The padded cuff that holds a patient's shin hangs out to the side of an exercise lever, and this part carries it. Measured from the rear face of a 19.05 mm thick steel plate on the lever, the part passes through a 31.75 mm hole in that plate. A square sleeve, 32.1 mm inside and 184.25 mm long, slides over it and butts against the plate's front face. A washer and an M10 screw at the far end must press the sleeve against the plate, so that the cuff keeps the angle it is set to. The shin pushes sideways with up to 2.75 kN, 114 mm from the plate's front face. It works indoors, near skin and sweat; 300 are needed a year.

This is a cantilever. At the plate's front face the shin's push makes 2.75 × 114 = 314 N m. A solid 31.75 mm bar has a section modulus of 3,142 mm³, so the stress is 100 MPa, which suits S355 under repeated load. That diameter is a stock size and fills both the hole and the sleeve, so the outside needs no turning.

The bar is sawn to 214.8 mm. Of this, 12 mm stands out behind the plate, enough for a weld fillet all round. At the other end it stops 0.5 mm inside the sleeve. If it reached the end, the washer would clamp on the rod and the cuff would swing loose. An M10 thread, 20 mm deep, is tapped into that end for the screw. The rod is welded into the plate bare, and the two are chromed together afterwards: chrome in the joint would spoil the weld and give off poisonous fumes.

The model, in build123d:

```python
"""Cuff rod. z = 0 is its rear end, 12 mm behind the plate's rear face; z runs toward the end with the thread."""

from build123d import *

INCH = 25.4
PITCH = {3: 0.5, 4: 0.7, 5: 0.8, 6: 1, 8: 1.25, 10: 1.5, 12: 1.75, 16: 2}
LEVER_Y = -176
CUFF_Y = -322
CUFF_ROD = 31.75
SLEEVE_L = 140
WELD_LAND = 12
UP = (0, 0, 1)
BASE = (Align.CENTER, Align.CENTER, Align.MIN)
HUNG = (Align.CENTER, Align.CENTER, Align.MAX)


def facing(way, *points):
    """A place at each point whose z looks that way."""
    return [Plane(point, z_dir=way).location for point in points]


def level(z, points, way=UP):
    return facing(way, *[(x, y, z) for x, y in points])


def holes(d, depth, places):
    with Locations(*places):
        Cylinder(d / 2, depth, align=HUNG, mode=Mode.SUBTRACT)


def tapped(m, depth, places):
    """Blind threads, with the tap drill's hole three pitches deeper."""
    core = round(m - PITCH[m] + 0.01, 1)
    floor = depth + 3 * PITCH[m]
    holes(m, depth, places)
    holes(core, floor, places)
    with Locations(*[place * Pos(0, 0, -floor) for place in places]):
        Cone(0, core / 2, 0.3 * core, align=HUNG, mode=Mode.SUBTRACT)


CUFF_ROD_Y = WELD_LAND - INCH / 2  # the rod's rear end, from the lever's middle; it stands out behind the plate, for a fillet all round
CUFF_ROD_L = LEVER_Y + CUFF_ROD_Y - CUFF_Y + SLEEVE_L / 2

length = CUFF_ROD_L - 0.5  # it ends inside the sleeve, so that the washer clamps the cuff at the shin's angle
with BuildPart() as rod:
    Cylinder(CUFF_ROD / 2, length, align=BASE)
    tapped(10, 20, level(length, [(0, 0)]))

result = rod.part
```
